This is the body of an air-driven glue valve that an owner can unscrew and reseal. Heights are from its underside. A heated block 22 mm deep stands on its left, with ports for glue at 13 mm and air at 37.5 and 47.5 mm, sealed by 4 x 1.5 mm O-rings. Two M4 threads in the block lie at height 24 mm, 7 mm either side of centre. A 3/8-24 UNF nozzle with a 10 x 1.5 mm O-ring screws in from below. On the same axis run a 2 mm needle and its 15 mm piston, whose underside moves from 38.5 to 39.5 mm. Two 5 mm stem seals sit either side of a 6.5 x 5 mm gland, held by an M10x1 nut with a 9 mm nose. A 6.5 x 1 mm O-ring lies round the gland, under that nose. A spring and a cap close the top at 53 mm. The cap has a 16.14 x 2 mm spigot with a 16 x 1 mm O-ring round it, and is held by two M3 screws, front right and rear left, each 8.2 mm from both centre lines. Glue reaches 80 bar and 195 °C, air 6 bar. Make 200 a year.

Glue, heat and sliding seals call for a metal that won't corrode and machines cleanly, so the body is stainless 303. It is milled to 22 x 22 x 53 mm and bored from both ends.

Cylinder, nut, gland and lower seal sit in bores that step down from the top: 15, 9, 6.5 and 5 mm. Cutting them from one side keeps the needle's guides in line. A 3.5 mm hole below lets a drift push seal and gland out.

Above 45.5 mm the cylinder opens to 16.2 mm. The piston's ring therefore passes the upper air port without being cut, and a cone leads it into the bore.

The glue chamber is 7 mm wide. At 80 bar its wall sees about 10 MPa, and about 18 MPa where the nozzle's seal widens the bore to 13.8 mm. A 1.6 mm weep hole at the gland lets out any leak before glue meets air. Two 4.5 mm cross holes take the mounting screws, and 1.5 mm of metal remains between them and the gland's bore.

CAD program (build123d, mm):

```python
"""Module body."""

import math
from collections import namedtuple
from functools import cache
from build123d import *

UP = (0, 0, 1)
DOWN = (0, 0, -1)
RIGHT = (1, 0, 0)
LEFT = (-1, 0, 0)
BOTH = (-1, 1)
PITCH = {3: 0.5, 4: 0.7, 5: 0.8, 6: 1.0, 8: 1.25}
CLEAR = {3: 3.4, 4: 4.5, 5: 5.5, 6: 6.6, 8: 9.0}
UNF_3_8 = (9.525, 1.058)
HEAD_W = 22
MODULE_H = 53
MODULE_SCREWS = [(s * 7, 24) for s in BOTH]
CAP_SCREWS = [(s * 8.2, -s * 8.2) for s in BOTH]
GLUE_Z, OPEN_Z, SHUT_Z = 13, 37.5, 47.5  # ports between block and module
CYLINDER_D = 15
CYLINDER_Z = 36
RELIEF_D, RELIEF_Z = 16.2, 45.5  # the piston's ring passes the upper port without touching
GLAND_D, GLAND_L, GLAND_NUT_D, GLAND_NUT_L, GLUE_CHAMBER = 6.5, 5, 9, 8, (7, 17)
GLAND_NUT_Z = CYLINDER_Z - GLAND_NUT_L
GLAND_Z = GLAND_NUT_Z - GLAND_L
STEM_SEAL_D = 5
STEM_POCKET = 3.1
THIN_SEAL_DEPTH = 0.8
Drilling = namedtuple("Drilling", "kind at way d depth through pitch")


def drilled(points, way, d, depth, through=True):
    return [Drilling("drill", p, way, d, depth, through, 0) for p in points]


def tapped(points, way, d, depth, through=False, pitch=None):
    return [Drilling("tap", p, way, d, depth, through, pitch or PITCH[d]) for p in points]


def sunk(points, way, d, depth, kind="sink"):
    """Flat-bottomed holes; the kinds "bore" (bored) and "fit" (reamed out) are fits."""
    return [Drilling(kind, p, way, d, depth, False, 0) for p in points]


def seated(points, way, d, depth):
    """Small flat-bottomed fits; the reamer stops short of the floor."""
    return sunk(points, way, d - 0.2, depth) + sunk(points, way, d, depth - 0.5, "fit")


def led_in(points, way, d):
    """A cone of 30 degrees a side, d across at the mouth of a bore."""
    return [Drilling("lead", p, way, d, d / 2 / math.tan(math.radians(30)), False, 0) for p in points]


def pilot(hole):
    """Diameter and depth of the drill that goes first."""
    if hole.kind == "tap":
        return round(hole.d - hole.pitch + 0.001, 1), hole.depth + (0 if hole.through else 3 * hole.pitch)
    return hole.d - 0.2 * (hole.kind == "ream"), hole.depth


@cache
def hole_form(hole):
    d, depth = pilot(hole)
    point = 0 if hole.through or hole.kind in ("sink", "bore", "fit", "lead") else d / 2 / math.tan(math.radians(59))
    step = [(d / 2, hole.depth), (d / 2, depth)] if depth > hole.depth else []
    with BuildPart(mode=Mode.PRIVATE) as form:
        turn([(0, 0), (hole.d / 2, 0), *[(hole.d / 2, hole.depth)] * (hole.kind != "lead"), *step, (0, depth + point)])
    return form.part


def drill(holes):
    """Cuts the listed holes in the part that is being built."""
    add([Plane(h.at, z_dir=h.way).location * hole_form(h._replace(at=None, way=None)) for h in holes], mode=Mode.SUBTRACT)


def outline(points, plane=Plane.XY, radii=None):
    """A sketch of a polygon; radii rounds the corners that it names by their place in the list."""
    with BuildSketch(plane, mode=Mode.PRIVATE) as sketch:
        area = sum(a[0] * b[1] - a[1] * b[0] for a, b in zip(points, [*points[1:], points[0]]))
        Polygon(*(points if area > 0 else points[::-1]), align=None)
        for k, radius in (radii or {}).items():
            fillet(sketch.vertices().sort_by_distance((*points[k], 0))[0], radius)
    return sketch.sketch


def turn(profile, mode=Mode.ADD):
    """Revolves (radius, z) points about Z."""
    revolve(outline(profile, Plane.XZ), Axis.Z, mode=mode)


def slab(size):
    """A plate centred on Z, standing on z = 0."""
    Box(*size, align=(Align.CENTER, Align.CENTER, Align.MIN))


def level(points, z):
    return [(x, y, z) for x, y in points]


SEAL_D = 13.8
SEAL_DEPTH = 1.2
MODULE_TOP = [(0, 0, MODULE_H)]
MODULE_HOLES = (
    sunk(MODULE_TOP, DOWN, 18.6, THIN_SEAL_DEPTH) + sunk(MODULE_TOP, DOWN, RELIEF_D, MODULE_H - RELIEF_Z, "bore")
    + led_in([(0, 0, RELIEF_Z)], DOWN, CYLINDER_D + 0.9) + sunk(MODULE_TOP, DOWN, CYLINDER_D, MODULE_H - CYLINDER_Z, "bore")
    + tapped([(0, 0, CYLINDER_Z)], DOWN, 10, 4.5, pitch=1) + sunk(MODULE_TOP, DOWN, GLAND_NUT_D, MODULE_H - GLAND_NUT_Z + THIN_SEAL_DEPTH, "bore")
    + seated(MODULE_TOP, DOWN, GLAND_D, MODULE_H - GLAND_Z) + led_in([(0, 0, GLAND_Z)], DOWN, STEM_SEAL_D + 0.5)
    + seated(MODULE_TOP, DOWN, STEM_SEAL_D, MODULE_H - GLAND_Z + STEM_POCKET) + drilled(MODULE_TOP, DOWN, 3.5, MODULE_H - GLUE_CHAMBER[1])  # a drift pushes seal and gland out
    + sunk([(0, 0, 0)], UP, SEAL_D, SEAL_DEPTH) + tapped([(0, 0, 0)], UP, UNF_3_8[0], 8, pitch=UNF_3_8[1]) + sunk([(0, 0, 0)], UP, *GLUE_CHAMBER)
    + sunk([(-HEAD_W / 2, 0, z) for z in (GLUE_Z, OPEN_Z, SHUT_Z)], RIGHT, 7, SEAL_DEPTH) + drilled([(-HEAD_W / 2, 0, GLUE_Z)], RIGHT, 3, 8)
    + drilled([(-HEAD_W / 2, 0, z) for z in (OPEN_Z, SHUT_Z)], RIGHT, 2.2, 5) + drilled([(HEAD_W / 2, 0, GLAND_Z + GLAND_L / 2)], LEFT, 1.6, 8.5)  # the last is the weep hole
    + drilled([(HEAD_W / 2, y, z) for y, z in MODULE_SCREWS], LEFT, CLEAR[4], HEAD_W) + tapped(level(CAP_SCREWS, MODULE_H), DOWN, 3, 6))
size = (HEAD_W, HEAD_W, MODULE_H)
holes = MODULE_HOLES

with BuildPart() as plate:
    slab(size)
    drill(holes)

result = plate.part
```
